Bottom rollers carry a tracked load carrier on the inside of its rubber track. The roller turns on a fixed 25 mm axle.

- Datum: the roller's middle plane and axis. The track's inner face is 60 mm below the axis.
- The track's guide horns stand 22 mm high and take up 36 mm to each side of the middle. The roller must straddle them.
- Two 6205-2RS bearings (25 × 52 × 15), their inner faces 37 mm from the middle.
- Each bearing is backed on its inner side by a 52 × 2 circlip, DIN 472, and closed outside by a 35 × 52 × 7 seal.
- The axle's supports are 140 mm apart.
- Worst load 8.7 kN, when one roller a side carries the machine over an edge.
- Mud, water, grit; 900 a year.

The horns call for a spool. Two 120 mm rims, each 20 mm wide, run outside them, and a 68 mm waist lies between. The waist leaves 4 mm above the horns and 4 mm at each side. Overall width is 120 mm, 10 mm short of each support.

It is turned from thick-walled C45 tube, which saves boring out a solid bar. One straight bore takes bearings and seals. It is 0.015 mm under 52, because the outer rings turn with the roller and would creep in a loose seat.

The circlip grooves are 55 mm across and leave 6.5 mm of wall in the waist. The rims' centres lie 50 mm from the middle and the bearings' 44.5 mm, so the load passes almost straight into the bearings and hardly bends the waist.

CAD program (OpenSCAD, mm):

```openscad
// Roller.

$fn = 180;

SIDES = [1, -1];  // the roller's two ends; its axis is Z
TIGHT_BORE = 0.015;
ROLLER_D = 120;
ROLLER_W = 120;
ROLLER_RIM = 20;
ROLLER_WAIST = 68;
ROLLER_BEARING = [25, 52, 15];
ROLLER_BORE = ROLLER_BEARING[1] - TIGHT_BORE;
CLIP_SLOT = 2.15;
CLIP_DEPTH = 1.5;
BEARING_EDGE = 8;
END_PLAY = 0.1;
SPACER = [32, 26, ROLLER_W - 2 * (BEARING_EDGE + ROLLER_BEARING[2])];
ROLLER_CLIP_Z = SPACER[2] / 2 - END_PLAY;

function xy(p) = [p[0], p[1]];

// The point at a distance from one corner towards another.
function towards(from, to, distance) =
    from + (to - from) / norm(to - from) * distance;

// Radius and height of a turned piece; a third number chamfers that corner.
module half_section(points) {
    n = len(points);
    polygon([
        for (i = [0 : n - 1])
            let (p = points[i], here = xy(p))
            each len(p) > 2
                ? [for (q = [points[(i + n - 1) % n], points[(i + 1) % n]])
                    towards(here, xy(q), p[2])]
                : [here]
    ]);
}

// The middles of a wheel's two circlip grooves; the bearings' outer rings stop against the clips.
function clip_places(shoulder) = [for (s = SIDES) s * (shoulder - CLIP_SLOT / 2)];

module clip_grooves(outside, shoulder) {
    for (z = clip_places(shoulder))
        translate([0, 0, z])
            cylinder(r = outside / 2 + CLIP_DEPTH, h = CLIP_SLOT, center = true);
}

bore = ROLLER_BORE / 2;
rim = ROLLER_D / 2;
waist = ROLLER_WAIST / 2;
half = ROLLER_W / 2;
inner = half - ROLLER_RIM;

module roller() {
    difference() {
        rotate_extrude()
            half_section([
                [bore, -half, 1],
                [rim, -half, 2],
                [rim, -inner],
                [waist, -inner],
                [waist, inner],
                [rim, inner],
                [rim, half, 2],
                [bore, half, 1]
            ]);
        clip_grooves(ROLLER_BEARING[1], ROLLER_CLIP_Z);
    }
}

roller();
```
